The pusher drives two syringe plungers. Datum: deck centreline, y sideways, z above the deck, x along travel from the pusher's middle. Rods of 6 mm run at (±43,12) in four bushes, 10 outside and 10 long. A 7.94 screw at (0,12) runs in two bearings, 16 by 5, either side of the nut. The nut, 12 long and 12 high, takes the thrust; it spans y 1 to 31.5, slides out 3.4, and its spring bears at y 36. It goes in from below and rests on a lid (y 8.3 to 36.2, M3 screws at x ±9.25, y 17). An upright 8 mm shaft at y 28 has bushes, 10 outside and 8 long, from z 18.5 and 34, a shoulder at z 43 and a 6 mm stem above. An M4 detent meets it from the rear at z 30. A bracket's 6 mm pins enter at (±45.5,21.5), its M4 stud at (0,35). Plungers press at y ±31, up to z 35, with 178 N in all. Ethanol wipes; 600 yearly.

I mill the block from 6061-T6 and anodise it: with so many bores and pockets it should cut easily, and ethanol doesn't harm it. At 600 a year a casting would still need nearly all this machining.

It is 100 wide, 46 high and 25 long. The length holds two 10 mm bushes on each rod, and the 12 mm nut between the two 5 mm bearings. Both bearings sit in one through bore of 16.03, so they line up. The rod bores run through as well.

The nut's well is 12.06 wide, which leaves the nut only 0.06 mm of play in it on reversal. Its corners have a 3.3 mm radius for the cutter. A recess below, 5 mm deep, takes the lid and its screw heads.

The shaft's bore is 10 mm up to z 43.1, then 6.2, so the step retains the shaft. The pins run in 6.1 mm holes; 1.8 mm of metal remains between these and the rod bores, and 1.4 to the block's sides, which the pins' light guiding load allows.

The part in build123d (millimetres):

```python
"""Pusher."""

from build123d import *

CHAMFER = 3.5
AXIS_H = 12
ROD_Y = 43
PUSHER_L = 25
PUSHER_HALF = 50
PUSHER_LOW = 1
PUSHER_H = 47
BUSH_OD = 10
STEADY_SEAT = 16.03
NUT_W = 12
NUT_PLAY = 0.06
WELL_YS, WELL_R, LID_YS, LID_SCREW = (-4, 36), 3.3, (8, 36.5), (9.25, 17)
CAM_Y = 28
CAM_SHOULDER = 43
STEM_BORE = 6.2
DETENT_H = 30
WELL_LOW, WELL_HIGH = AXIS_H - (NUT_W + NUT_PLAY) / 2, AXIS_H + (NUT_W + NUT_PLAY) / 2
STUD_H = 35
STUD_BORE = 5
GUIDE_Y = 45.5
GUIDE_H = 21.5
GUIDE_BORE = 6.1
UP = (Align.CENTER, Align.CENTER, Align.MIN)


def chamfered(half, low, high):
    """The end view of a block with its two upper edges chamfered."""
    return [(-half, low), (half, low), (half, high - CHAMFER), (half - CHAMFER, high), (CHAMFER - half, high), (-half, high - CHAMFER)]


with BuildPart() as pusher:
    with BuildSketch(Plane.YZ):
        Polygon(*chamfered(PUSHER_HALF, PUSHER_LOW, PUSHER_H), align=None)
        with Locations((-ROD_Y, AXIS_H), (ROD_Y, AXIS_H)):
            Circle(BUSH_OD / 2, mode=Mode.SUBTRACT)
        with Locations((0, AXIS_H)):
            Circle(STEADY_SEAT / 2, mode=Mode.SUBTRACT)
        with Locations((0, STUD_H)):
            Circle(STUD_BORE / 2, mode=Mode.SUBTRACT)
        with Locations((-GUIDE_Y, GUIDE_H), (GUIDE_Y, GUIDE_H)):
            Circle(GUIDE_BORE / 2, mode=Mode.SUBTRACT)
    extrude(amount=PUSHER_L / 2, both=True)
    with BuildSketch():  # well for the half nut
        with Locations((0, sum(WELL_YS) / 2)):
            RectangleRounded(NUT_W + NUT_PLAY, WELL_YS[1] - WELL_YS[0], WELL_R)
    extrude(amount=WELL_HIGH, mode=Mode.SUBTRACT)
    with Locations((0, sum(LID_YS) / 2, 0)):  # recess for its lid
        Box(PUSHER_L, LID_YS[1] - LID_YS[0], WELL_LOW, align=UP, mode=Mode.SUBTRACT)
    with Locations((0, LID_SCREW[1], WELL_LOW)), GridLocations(2 * LID_SCREW[0], 0, 2, 1):
        Cylinder(1.5, 6, align=UP, mode=Mode.SUBTRACT)
        Cylinder(1.25, 8, align=UP, mode=Mode.SUBTRACT)
    with Locations((0, CAM_Y, 0)):
        Cylinder(BUSH_OD / 2, CAM_SHOULDER + 0.1, align=UP, mode=Mode.SUBTRACT)
        Cylinder(STEM_BORE / 2, PUSHER_H, align=UP, mode=Mode.SUBTRACT)
    with Locations(Plane((0, PUSHER_HALF, DETENT_H), z_dir=(0, 1, 0))):  # M4 for the detent
        Hole(2, PUSHER_HALF - CAM_Y)

result = pusher.part
```
